Syringes with ISO 80369-7 luer lock tips are pressed into this port, the upper half of a sampling valve. Depths are from its mouth.

- A rubber stem fills it. The head is 4.4 mm across, flush with the mouth, with a 2.5 mm slit that must be pressed shut at rest. The syringe pushes the head 6.0 mm down, where the slit has to open: squeeze its ends by about 0.4 mm and leave the sides free.
- Two grooves in the stem, in line with the slit, are 1.5 mm wide, with floors 3.6 mm apart. They are there to stop it turning.
- The stem's shoulder, a cone from 4.7 mm across at 9.3 mm deep to 6.8 mm at 10.4 mm, needs a stop.
- The polycarbonate housing has its rim at 11 mm deep, 12.5 mm across, with a socket 10.1 mm wide and 0.8 mm deep. The joint is permanent.

A screw cap also goes on the lugs. Its bore is 8.0 mm wide, and its rim comes down to 9.4 mm deep. 20,000 a year, gamma irradiated.

Shut at rest and open at 6 mm means that the bore must change shape on the way down. It starts as the standard 6% taper, 4.3 mm at the mouth, which presses the 4.4 mm head together. At 2.8 mm a 12° ramp widens it to 5.3 mm. Two ribs, about 1.2 mm wide, carry the taper on, and at 6 mm they stand 3.94 mm apart. There they squeeze the slit's ends by 0.46 mm. They also run in the stem's grooves and keep it in line. The price is a full sealing cone only 2.8 mm long, which must pass a leak test.

Outside, the hub is 6.7 mm with lugs 7.78 mm across. The wall beside the relief is 0.7 mm at its thinnest.

A conical seat stops the stem's shoulder. The foot is a 12.5 mm flange with a 10.0 mm spigot and a 0.35 mm ridge that melts in ultrasonic welding, so the part is polycarbonate like the housing. It is injection moulded, with slides for the lugs.

CAD program (FreeCAD, mm):

```python
"""Valve inlet. Female luer lock. Two ribs carry its taper through a ramped relief, key the stem and press on the ends of its slit.
The mouth is at z = 31 and faces up, so a depth from the mouth is 31 - z."""

from math import radians, tan
import FreeCAD as App
import Part
from FreeCAD import Vector

DRAFT = 0.6
LUER_MOUTH = 4.3
LUER_L = 7.5
LUER_TAPER = 0.06
HUB_D, HUB_L, LUG_D, LUG_W, LUG_T = 6.7, 5.5, 7.78, 3, 1.1
VALVE_D = 12.5
WELD_Z, PORT_Z, PORT_FLANGE = 20, 31, 1.3
SPIGOT_D = 10
SPIGOT_L = 0.8
PORT_ROOT = 7.6
DIRECTOR_D, DIRECTOR_H = 11.2, 0.35  # the ridge that melts into the housing in the ultrasonic weld
RELIEF_D, RELIEF_Z, RELIEF_ANGLE, SLIT_RIB, SEAT_Z = 5.3, PORT_Z - 2.8, 12, 1.2, 21.4
STEM_D = 6.8


def turned(corners):
    """A solid round z from corners (r, z)."""
    points = [Vector(r, 0, z) for r, z in corners]
    face = Part.Face(Part.makePolygon(points + points[:1]))
    return face.revolve(Vector(0, 0, 0), Vector(0, 0, 1), 360)


LUER_SMALL = LUER_MOUTH - LUER_L * LUER_TAPER
TAPER_END = PORT_Z - LUER_L
THROAT_D = LUER_MOUTH - (PORT_Z - RELIEF_Z) * LUER_TAPER
RAMP_END = RELIEF_Z - (RELIEF_D - THROAT_D) / 2 / tan(radians(RELIEF_ANGLE))


def luer_lugs():
    """They run in a male luer's lock thread; z = 0 at the hub's face."""
    base = Vector(0, 0, -LUG_T)
    lugs = Part.makeCylinder(LUG_D / 2, LUG_T, base)
    lugs = lugs.common(Part.makeBox(LUG_W, LUG_D + 1, LUG_T, Vector(-LUG_W / 2, -(LUG_D + 1) / 2, -LUG_T)))
    return lugs.cut(Part.makeCylinder(HUB_D / 2 - 0.5, LUG_T, base))


inlet = turned([(LUER_MOUTH / 2, PORT_Z), (LUER_SMALL / 2, TAPER_END), (LUER_SMALL / 2 + 0.02, SEAT_Z + 0.8), (RELIEF_D / 2 + 0.05, SEAT_Z),
                (STEM_D / 2 + 0.35, WELD_Z + 0.2), (STEM_D / 2 + 0.5, WELD_Z - SPIGOT_L),
                (SPIGOT_D / 2, WELD_Z - SPIGOT_L), (SPIGOT_D / 2, WELD_Z), (VALVE_D / 2, WELD_Z), (VALVE_D / 2, WELD_Z + PORT_FLANGE),
                (PORT_ROOT / 2, WELD_Z + PORT_FLANGE), (PORT_ROOT / 2, PORT_Z - HUB_L - 0.4), (HUB_D / 2, PORT_Z - HUB_L), (HUB_D / 2, PORT_Z)])
flange_rim = [e for e in inlet.Edges if isinstance(e.Curve, Part.Circle)
              and abs(e.Curve.Radius - VALVE_D / 2) < 1e-4
              and abs(e.CenterOfMass.z - WELD_Z - PORT_FLANGE) < 1e-4]
inlet = inlet.makeFillet(0.4, flange_rim)
inlet = inlet.fuse(luer_lugs().translated(Vector(0, 0, PORT_Z))).removeSplitter()

relief = turned([(0, WELD_Z), (RELIEF_D / 2 + 0.05, WELD_Z), (RELIEF_D / 2, RAMP_END), (THROAT_D / 2 - 0.01, RELIEF_Z), (0, RELIEF_Z)])
rib_top = (SLIT_RIB + 0.1) / 2
rib_bottom = rib_top - 10 * tan(radians(DRAFT))
ribs = Part.Face(Part.makePolygon([
    Vector(-rib_bottom, -HUB_D, RAMP_END - 5),
    Vector(rib_bottom, -HUB_D, RAMP_END - 5),
    Vector(rib_top, -HUB_D, RAMP_END + 5),
    Vector(-rib_top, -HUB_D, RAMP_END + 5),
    Vector(-rib_bottom, -HUB_D, RAMP_END - 5),
])).extrude(Vector(0, 2 * HUB_D, 0))
inlet = inlet.cut(relief.cut(ribs))

director = turned([(DIRECTOR_D / 2 - 0.25, WELD_Z), (DIRECTOR_D / 2, WELD_Z - DIRECTOR_H), (DIRECTOR_D / 2 + 0.25, WELD_Z)])
result = inlet.fuse(director).removeSplitter()
Part.show(result)
```
